An arm swings 50° about a fixed pivot and presses one end of a conveyor roller on a belt with up to 143 N, driven by a torsion spring of either hand at 12.7 N m. From its face toward the fixed spring case, a 7/8 in flanged bush enters from 15 mm, a thrust washer bears at 0.4 mm, the spring's hook (5.1 mm wire, 7.65 mm inside radius, centred 17.3 mm off the pivot and 110° from the arm's back) lies at 9.45 mm, and three case fingers, 34° wide and 114° apart, reach to 3.7 mm and must stop the arm 32° off centre at both ends. The roller's axle, 88.9 mm from the pivot, is 17 mm round with flats 14 mm apart, ends at 11 mm and is drawn in by a 5/16 in screw with a 16 mm washer at 16 kN; the setting is read every 15° against a mark on the case, in line with its middle finger, and 6,000 arms are needed a year.

The spring chamber, stops and lever make one die casting in A380, 15 mm thick. It is symmetric, with an anchor on each side, so one die serves both ends of the roller.

The chamber has a 3.2 mm wall, thinning to 2.8 mm at the lever's pocket, and a 3 mm ceiling, 2.5 mm under the lettering panels. Its three stops are 30° wide: 15° plus half a finger, 17°, gives the 32° contact. The lever narrows to 25.4 mm and is pocketed from both faces, leaving a 3.5 mm web between rims.

The tip stays solid round the axle because the screw squeezes it. Between a 4 mm socket and a 2.5 mm washer recess, 8.5 mm of metal remains. The socket, 17.1 × 14.1 mm, centres the axle and keys its flats. It is cut in the same set-up as the bush seat, which keeps axle and pivot parallel.

Raised ticks at 0, 15, 30 and 45° run both ways round the rim. Two shallow panels on the cover take lettering.

The part in build123d (millimetres):

```python
"""Arm. z = 0 is the face toward the case, which is the parting; the lever points along X."""

from math import cos, radians, sin, tan
from build123d import *

INCH = 25.4
CENTRES = 3.5 * INCH  # pivot to roller
REST = 32
SWING = 50
BODY_R, WALL, EDGE_R = 1.375 * INCH, 3.2, 1.3
DRAFT_OUT, DRAFT_IN, ROOT_R = 1.5, 3, 0.8
TICK_R, TICK_L, TICK_STEP = 0.6, 5.5, 15
ARBOR_R, ANCHOR = 22.3, 110  # horseshoe inside the spring: radius at the hooks, and half angle
SADDLE_R, SADDLE_SHIFT = 22.5, 2.3  # its off-centre foot, curved like the wound end turn, takes the hook's side pull
SADDLE_H, SADDLE_RAMP = 5.5, 4  # the ramp leads the end turn down onto it
STOP_STEP = SWING + 2 * REST  # three fingers on the case rest on three stops in the arm
ARM_T, NECK, NECK_L, TIP_R = 15, INCH, 21, 2.5
LEVER_TAPER, POCKET_TAPER, POCKET_IN = 14.5, 12.5, 7
CEILING, POCKET_OUT, BORE_LEAD = 3, 4.5, 0.5
PANEL_R, PANEL_DEPTH, PANEL_FRONT, PANEL_BACK = (17.5, 31.5), 0.5, 60, 40  # radii, depth, half angles
ARM_HUB_R, SPOT = 14, 0.4  # the hub is spot-faced
BOSS_R, TIP_HOLE, RECESS_D, RECESS_DEPTH = 13, 8.4, 17, 2.5  # the tip carries the screw's washer in a recess
TIP_CORE_AT, TIP_CORE_R = 8.4, 1.8  # cores in the tip's corners
SOCKET, SOCKET_R, SOCKET_DEPTH = (17.1, 14.1), 3.5, 4  # locates the axle and keys its flats
CORE_R, CORE_L, STOP_CORE, ARBOR_CORE = (15.5, 19), 9, 5.5, 34  # cores in and between the stops: radii, depth, half angles
FINGER_R, FINGER_HALF, FINGER_H = 15, 17, 4.5
STOP_HALF = REST - FINGER_HALF
WIRE = 5.1
COIL_R = 27.5
HOOK_R = 2 * WIRE
LUG_AT, LUG_R = COIL_R - HOOK_R, HOOK_R - WIRE / 2
BUSH_D = 7 / 8 * INCH


def slope(angle):
    return tan(radians(angle))


def polar(radius, angle):
    return radius * cos(radians(angle)), radius * sin(radians(angle))


def outline(*points, plane=Plane.XZ):
    """A face through points (u, v) or (u, v, fillet); on XZ it is a half section for revolving."""
    with BuildSketch() as sketch:
        Polygon(*[c[:2] for c in points], align=None)
        for u, v, radius in (c for c in points if len(c) == 3):
            fillet(sketch.vertices().sort_by_distance((u, v, 0))[0], radius)
    return plane * sketch.sketch


def sector(inner, outer, middle, half, corner=0.9):
    """Part of a ring with rounded corners, half degrees to each side of the angle middle."""
    with BuildSketch() as sketch:
        with BuildLine():
            arcs = [CenterArc((0, 0), r, middle - half, 2 * half) for r in (inner, outer)]
            for end in (0, 1):
                Line(arcs[0] @ end, arcs[1] @ end)
        make_face()
        fillet(sketch.vertices(), corner)
    return sketch.sketch


def lever(taper, rim=0):
    """The lever's plan, less a rim."""
    half, tip = NECK / 2 - rim, CENTRES + NECK / 2
    side = [(0, half + (tip - NECK_L) * slope(taper)), (tip - NECK_L, half), (tip - rim, half, TIP_R + rim)]
    return outline(*[(u, -v, *r) for u, v, *r in side], *side[::-1], plane=Plane.XY)


def rib(plan, neutral, bottom, top, angle=DRAFT_IN):
    """A drafted rib or core from z = bottom, its root, to z = top, with the size of its plan at z = neutral."""
    with BuildPart() as part:
        extrude(Pos(0, 0, bottom) * plan, top - bottom, dir=(0, 0, 1))
        sides = part.faces() - part.faces().filter_by(Plane.XY)
        draft(sides, Plane.XY.offset(neutral), angle if top > bottom else -angle)
    return part.part


def core(plan, mouth, tip, neutral=None):
    """A drafted core with a rounded tip."""
    pin = rib(plan, mouth if neutral is None else neutral, mouth, tip)
    return pin.fillet(ROOT_R, pin.edges().filter_by_position(Axis.Z, tip - 0.01, tip + 0.01))


def arbor(hub, parting, top, half):
    """What stands on a chamber's floor, z = 0: a hub and a horseshoe with a saddle, an anchor for each hand, and three jaws"""
    lean = slope(DRAFT_IN)
    with BuildSketch() as plan:
        add(sector(hub - 1, COIL_R, 180, ANCHOR))
        with Locations([polar(LUG_AT, 180 + hand * ANCHOR) for hand in (1, -1)]):
            Circle(LUG_R)
        Circle(ARBOR_R, mode=Mode.INTERSECT)
        Circle(hub + 0.8)
        fillet(plan.vertices().filter_by(lambda v: v.X > 0 and abs(v.Y) > 1), 1.5)
    with BuildPart() as saddle:
        revolve(outline((hub, -0.5), (SADDLE_R + 2, -0.1), (SADDLE_R + WIRE / 2 * lean, 0, ROOT_R), (SADDLE_R - (SADDLE_H - WIRE / 2) * lean, SADDLE_H),
                        (ARBOR_R - SADDLE_SHIFT - 0.5, SADDLE_H + SADDLE_RAMP), (hub, SADDLE_H)), revolution_arc=2 * ANCHOR)
    with BuildPart() as part:
        Cylinder(COIL_R, 1, align=(Align.CENTER, Align.CENTER, Align.MAX))
        add(rib(plan.sketch, WIRE / 2, 0, top))
        fillet(part.faces().filter_by(Plane.XY).sort_by(Axis.Z)[1].inner_wires()[0].edges(), ROOT_R)
        with Locations(Pos(-SADDLE_SHIFT, 0) * Rot(0, 0, 180 - ANCHOR)):
            add(saddle.part)
        for middle, reach in ((0, 180 - STOP_STEP), (180 - STOP_STEP / 2, STOP_STEP / 2), (180 + STOP_STEP / 2, STOP_STEP / 2)):
            add(core(sector(hub, COIL_R, middle, reach - half, 1.2), top, top - FINGER_H, parting), mode=Mode.SUBTRACT)
    return part.part


def tick():
    """A raised scale mark along the rim, from z = 0."""
    with BuildPart() as part:
        revolve(outline((0, 0), (TICK_R, 0), (TICK_R - TICK_L * slope(DRAFT_OUT), TICK_L), (0, TICK_L)))
    return part.part


machined = True

ceiling, web, inside = ARM_T - CEILING, ARM_T - POCKET_IN, BODY_R - WALL
with BuildSketch() as pocket:
    add(lever(POCKET_TAPER, WALL))
    Circle(BODY_R - ARM_T * slope(DRAFT_OUT), mode=Mode.SUBTRACT)
    fillet(pocket.vertices().group_by(Axis.X)[0], 2)
    with Locations((CENTRES, 0)):
        Circle(BOSS_R, mode=Mode.SUBTRACT)
    fillet(pocket.vertices().group_by(Axis.X)[-1], 2)
with BuildPart() as arm:
    with BuildSketch():
        Circle(BODY_R)
        add(lever(LEVER_TAPER))
    extrude(amount=ARM_T)
    draft(arm.faces() - arm.faces().filter_by(Plane.XY), Plane.XY, DRAFT_OUT)
    fillet(arm.edges().group_by(Axis.Z)[-1], EDGE_R)
    # Pocket in the lever's inner face
    add(core(pocket.sketch, ARM_T, web), mode=Mode.SUBTRACT)
    fillet(arm.edges(Select.LAST).group_by(Axis.Z)[-1], ROOT_R)
    # Pocket and cores in its outer face
    add(core(pocket.sketch, 0, POCKET_OUT), mode=Mode.SUBTRACT)
    with Locations([(CENTRES + TIP_CORE_AT, hand * TIP_CORE_AT) for hand in (1, -1)]):
        add(core(Face(Wire.make_circle(TIP_CORE_R)), 0, CORE_L), mode=Mode.SUBTRACT)
    # Lettering panels
    with BuildSketch(Plane.XY.offset(ARM_T)):
        add([sector(*PANEL_R, 0, PANEL_FRONT), sector(*PANEL_R, 180, PANEL_BACK)])
    extrude(amount=-PANEL_DEPTH, taper=15, mode=Mode.SUBTRACT)
    # Spring chamber with its cored arbor and stops
    revolve(outline((0, 0), (inside, 0), (inside - ceiling * slope(DRAFT_IN), ceiling, 1.5), (0, ceiling)), mode=Mode.SUBTRACT)
    add(Pos(0, 0, ceiling) * Rot(180, 0, 0) * arbor(ARM_HUB_R, ceiling, ceiling, STOP_HALF))
    for hand in (-1, 0, 1):
        add(core(sector(*CORE_R, 180 + hand * STOP_STEP, STOP_CORE, 1.4), 0, CORE_L), mode=Mode.SUBTRACT)
    for hand in (-1, 1):
        add(core(sector(*CORE_R, 180 + hand * STOP_STEP / 2, ARBOR_CORE, 1.4), FINGER_H, ceiling), mode=Mode.SUBTRACT)
    # A scale for each hand
    with Locations([polar(BODY_R, 180 + hand * (REST + wound)) for wound in range(0, SWING, TICK_STEP) for hand in (1, -1)]):
        add(tick())
    if machined:
        with Locations((0, 0, ARM_T)):
            CounterSinkHole(BUSH_D / 2, BUSH_D / 2 + BORE_LEAD, counter_sink_angle=90)
        with BuildSketch():
            Circle(FINGER_R)
        extrude(amount=SPOT, mode=Mode.SUBTRACT)
        with Locations(Pos(CENTRES, 0) * Rot(180, 0, 0)):
            CounterBoreHole(TIP_HOLE / 2, RECESS_D / 2, RECESS_DEPTH)
        with BuildSketch(Plane.XY.offset(ARM_T)), Locations((CENTRES, 0)):
            RectangleRounded(*SOCKET, SOCKET_R)
        extrude(amount=-SOCKET_DEPTH, mode=Mode.SUBTRACT)

result = arm.part
```
